- The neck on a pocket compass that carries its bow and guides its push button. Datum: outer face of the case wall, on the neck's axis.
- Case: 4 mm hole in a wall 1 to 1.5 mm thick, 38 mm outside radius.
- Button: 2 mm stem through the middle, 4.2 mm head. At rest the head's underside is 8.5 mm out; it must stop after 1.2 mm. A 4 mm clip on the stem must come to rest 1.8 mm inside the datum.
- Bow: 2 mm wire, its two ends facing each other 3 mm apart on a cross axis 4.8 mm out. It swings freely.
- Load: 30 N from any side at the bow's crown, 16 mm beyond that axis.
- Rubbed by hand and pocket. Needed: 2,000 a year.

The stem takes the middle, so the bow cannot have a pin right through. Each end gets a flat-bottomed blind seat, 2.4 mm in diameter and 2.15 mm deep, which leaves 0.4 mm of metal to the stem's bore. The knob is swelled to 7.2 mm to give the seats that depth.

The knob ends 7.3 mm out, where it stops the button's head. The spigot is 1.8 mm long, so its end stops the clip.

A sideways tug is the worst load: 30 N at 20.8 mm from the wall is 624 N mm. The 3.9 mm spigot alone, with a section of 5.3 mm³, would see 117 MPa. A 6.2 mm collar soldered against the wall shares it, and that joint should be tested.

C360 rod suits a part that is all turning and drilling. Outside and reamed 2.1 mm bore are cut in one chucking, so the stem runs true.

The part in FreeCAD (millimetres):

```python
"""Pendant. z = 0 on the body's wall; the bow's seats lie along x."""

import math

import FreeCAD as App
import Part
from FreeCAD import Vector

COLLAR_D = 6.2
COLLAR_L = 1.6
NECK_D = 5.6
KNOB_D = 7.2
KNOB_L = 5
KNOB_AT = 4.8
SPIGOT_D = 3.9
SPIGOT_L = 1.8
STEM_BORE = 2.1
BOW_HOLE, BOW_GAP, BOW_PLAY = 2.4, 3, 0.05  # two blind seats, clear of the button's stem
BOW_SEAT = (KNOB_D - BOW_GAP) / 2 + BOW_PLAY

# the knob's round side meets the neck at NECK_TOP
ROUND_X = (KNOB_D - KNOB_L) / 2
NECK_TOP = KNOB_AT - math.sqrt((KNOB_L / 2) ** 2 - (NECK_D / 2 - ROUND_X) ** 2)

neck_end = Vector(NECK_D / 2, 0, NECK_TOP)
knob_end = Vector(ROUND_X, 0, KNOB_AT + KNOB_L / 2)
lower = Part.makePolygon([
    Vector(0, 0, -SPIGOT_L),
    Vector(SPIGOT_D / 2, 0, -SPIGOT_L),
    Vector(SPIGOT_D / 2, 0, 0),
    Vector(COLLAR_D / 2, 0, 0),
    Vector(COLLAR_D / 2, 0, COLLAR_L - 0.6),
    Vector(NECK_D / 2, 0, COLLAR_L),
    neck_end,
])
knob = Part.Arc(neck_end, Vector(KNOB_D / 2, 0, KNOB_AT), knob_end).toShape()
upper = Part.makePolygon([
    knob_end,
    Vector(0, 0, KNOB_AT + KNOB_L / 2),
    Vector(0, 0, -SPIGOT_L),
])
profile = Part.Face(Part.Wire(lower.Edges + [knob] + upper.Edges))
pendant = profile.revolve(Vector(0, 0, 0), Vector(0, 0, 1), 360)

bore = Part.makeCylinder(
    STEM_BORE / 2,
    SPIGOT_L + KNOB_AT + KNOB_L / 2 + 2,
    Vector(0, 0, -SPIGOT_L - 1),
)
seat = Part.makeCylinder(
    BOW_HOLE / 2,
    BOW_SEAT + 1,
    Vector(KNOB_D / 2 - BOW_SEAT, 0, KNOB_AT),
    Vector(1, 0, 0),
)

result = pendant.cut(bore).cut(seat).cut(seat.mirror(Vector(0, 0, 0), Vector(1, 0, 0)))
Part.show(result)
```
